- Job: clamp the inner ends of a small quadcopter's four arms from below, against a deck above them. The datum is the frame's centre.
- Arm screws: M2, pass upward at (±21.25, ±12.75) and (±6.8, ±5.2) mm. Their button heads are 3.5 mm wide and 1.3 mm high.
- Board screws: with the frame closed, M2 screws with the same heads must reach the deck at (±10, ±10) and (±12.75, ±12.75) mm from below.
- Height: the arms' undersides are 4 mm above the floor, and no screw head may touch it.
- Load: a 50 N knock at a motor puts about 175 N on the arm's inner screw.
- Low mass and low cost both count. Dry indoor use.
- 3,000 a year.

The 4 mm above the floor has to hold this plate and the 1.3 mm screw heads. A 2 mm sheet leaves 0.7 mm clear. It is routed from carbon-fibre epoxy sheet, which is light and needs no die. Phenolic laminate would be cheaper, but is too weak, as the sum below shows.

The eight arm screws lie along two diagonals, so the plate is a cross, 49.3 by 32.3 mm. Its ends are lobes of 3.4 mm radius, which leave a 2.3 mm rim round each 2.2 mm hole.

The board screws come up beside the legs. Closed holes won't do, because the outer ones lie right at the edge. I cut one notch 4.2 mm wide for each pair of positions, open to the front or rear edge, so a 3.5 mm head and its key pass. That leaves each leg 4.5 mm wide at its narrowest. That section is 5.2 mm from the inner screw, so the 175 N bends it with 910 N mm. Its section modulus is 4.5 × 2² / 6 = 3 mm³, which gives about 300 MPa, or 150 MPa if the deck takes half, against some 120 MPa for phenolic laminate, which would fail the 50 N knock. Carbon-fibre epoxy bears some 500 MPa along its fibres. With the weave at 45° to the frame's long axis, the fibres run within about 15° of the legs. At that slant the sheet still bears perhaps 300 MPa, which is twice the stress if the deck takes half, but leaves no margin if it takes none. A load test with the deck in place should confirm it.

The part in OpenSCAD (millimetres):

```openscad
// Bottom plate. The cross that clamps the arms' tongues. Its legs are notched, so that every board screw goes in from below. The underside is up.

$fn = 96;

BOTTOM_T = 2;  // carbon-fibre epoxy sheet, its weave at 45° to the frame's long axis
CLEAR_D = 2.2;  // ISO 273, fine
STACK_SMALL = 20;  // standard hole squares of flight controllers and video units
STACK_LARGE = 25.5;
MID_POST = [21.25, STACK_LARGE / 2];
CLAMP_AT = [6.8, 5.2];  // the arms' inner screws
ACCESS_D = 4.2;  // way for the head of a board's screw through bottom plate and arm
LOBE_R = 3.4;
BOTTOM_EDGE_R = 38.3;
BOTTOM_NOTCH_X = 5.8;
BOTTOM_NOTCH_R = 1.2;
WINDOW_R = 1;
ARC_STEPS = 48;

function polar(centre, length, angle) = centre + length * [cos(angle), sin(angle)];

// The points of an arc; skip leaves out that many at each end.
function arc(centre, radius, from, to, skip = 0) =
    [for (i = [skip : ARC_STEPS - skip]) polar(centre, radius, from + (to - from) * i / ARC_STEPS)];

// The hollow between two lobes touches both.
rise = sqrt(pow(BOTTOM_EDGE_R + LOBE_R, 2) - pow(MID_POST.x, 2));
edge = [0, MID_POST.y + rise];
edge_angle = atan2(rise, -MID_POST.x);

// The notch's flanks run from its tip to the lobes, and a circle rounds the tip.
leg = MID_POST - [BOTTOM_NOTCH_X, 0];
flank = atan2(leg.y, leg.x) - asin(LOBE_R / norm(leg));
side = [BOTTOM_NOTCH_X + BOTTOM_NOTCH_R / sin(flank), 0];

module four() {
    for (x = [0, 1], y = [0, 1])
        mirror([x, 0, 0]) mirror([0, y, 0]) children();
}

module outline() {
    half = concat(
        arc([MID_POST.x, -MID_POST.y], LOBE_R, -edge_angle, 90 - flank),
        arc(side, BOTTOM_NOTCH_R, 270 - flank, 90 + flank),
        arc(MID_POST, LOBE_R, flank - 90, edge_angle),
        arc(edge, BOTTOM_EDGE_R, edge_angle - 180, -edge_angle, skip = 1)
    );
    polygon(concat(half, [for (p = half) -p]));
}

module window() {
    hull()
        for (square_size = [STACK_SMALL, STACK_LARGE])
            translate([square_size / 2, square_size / 2]) circle(d = ACCESS_D);
}

module profile() {
    // round the corners where the windows open into the edges
    offset(r = WINDOW_R) offset(delta = -WINDOW_R)
        difference() {
            outline();
            four() window();
        }
}

linear_extrude(BOTTOM_T)
    difference() {
        profile();
        four()
            for (at = [MID_POST, CLAMP_AT])
                translate(at) circle(d = CLEAR_D);
    }
```
